- Keeps rain off two breather holes in the roof of a drone's body, while air still passes.
- The hood is bonded to a flat facet that slopes at 44.5 degrees. Datum: the line of its lower edge on that facet.
- The holes are 12 mm in diameter, on the centreline, 16 and 34 mm up the slope.
- The facet stays flat for 56.5 mm above the datum and is still 66 mm wide there.
- Rain comes from above and runs down the slope; rotor wash blows downward. Full sun.
- There are no loads beyond wind and handling.
- 80 a year, with no money for a mould.

Water arrives from uphill, so the hood is closed there and open only downhill. The lower hole begins 10 mm inside the mouth, out of reach of drops that fall past the edge.

The shape is half of a tapering shell: 58 mm wide and 24 mm high at the mouth, 56 mm long, and drawn in to a small blunt end. Run-off parts round that end, and the section stays wide over both holes. It fits on the flat part of the facet, so the whole edge can be bonded.

At 80 a year it is printed, in ASA for the sun. It stands on its mouth, so the walls rise and lean gently inward, and only the closed end needs support inside. A 1.6 mm wall is stiff enough for handling.

The model, in CadQuery:

```python
"""Vent hood. Keeps rain off two vent holes. It lies on x = 0 and opens down the slope, at z = 0."""

import math
import cadquery as cq

HOOD_L = 56
HOOD_W = 58
HOOD_H = 24
HOOD_WALL = 1.6


def room(wall):
    high, wide, long = HOOD_H - wall, HOOD_W / 2 - wall, HOOD_L - wall
    sections = []
    for f in (0, 0.25, 0.5, 0.7, 0.85, 0.95, 1):
        full = math.sqrt(1 - 0.92 * f**2.4)
        section = cq.Workplane("XY", origin=(0, 0, long * f)).ellipse(high * full, wide * full)
        sections.append(section.val())
    return cq.Workplane(obj=cq.Solid.makeLoft(sections))


front = cq.Workplane("XY").box(2 * HOOD_H, 2 * HOOD_W, 3 * HOOD_L, centered=(False, True, True))

result = room(0).cut(room(HOOD_WALL)).intersect(front)
```
